In a finned coil the refrigerant must turn from one tube into the next. Design the connecting piece.

- It joins two parallel tube ends, 25 mm between axes.
- Each end is a socket, 8.1 mm in bore and 8 mm deep. Take the socket bottoms as z = 0 and the mouths as z = 8.
- The joints are brazed by torch.
- R32 at up to 4.2 MPa, flowing either way; keep hoop stress below 60 MPa.
- The coil's other bends have a 7 mm bore, and it should not be smaller here.
- On one piece in each coil a sensor clip, 12 mm long, grips a straight part outside the socket.
- Ten in each unit, 40,000 a year, all alike.

Copper tube, 8 mm outside with a 0.5 mm wall, keeps the 7 mm bore and leaves 0.05 mm a side in the sockets for the braze. Its hoop stress is 4.2 x 3.75 / 0.5 = 32 MPa before any thinning in the bend.

The 25 mm spacing fixes the bend at 12.5 mm radius. That is 1.56 times the tube's diameter, tight but workable in soft copper on a tube bender.

Only the straight legs are free. I make them 22 mm: 8 mm goes into the socket and 14 mm stays outside, so the 12 mm sensor clip fits with 1 mm at each end. One length for all ten avoids a special piece for the sensor.

The model, in CadQuery:

```python
"""Return bend."""

import cadquery as cq

TUBE = 8
TUBE_WALL = 0.5
TUBE_PITCH = 25
BEND_LEG = 22
ends = 0
centre = BEND_LEG

r = TUBE_PITCH / 2
path = (
    cq.Workplane("XZ")
    .moveTo(-r, ends)
    .lineTo(-r, centre)
    .threePointArc((0, centre + r), (r, centre))
    .lineTo(r, ends)
)

result = (
    cq.Workplane("XY", origin=(-r, 0, ends))
    .circle(TUBE / 2)
    .circle(TUBE / 2 - TUBE_WALL)
    .sweep(path)
)
```
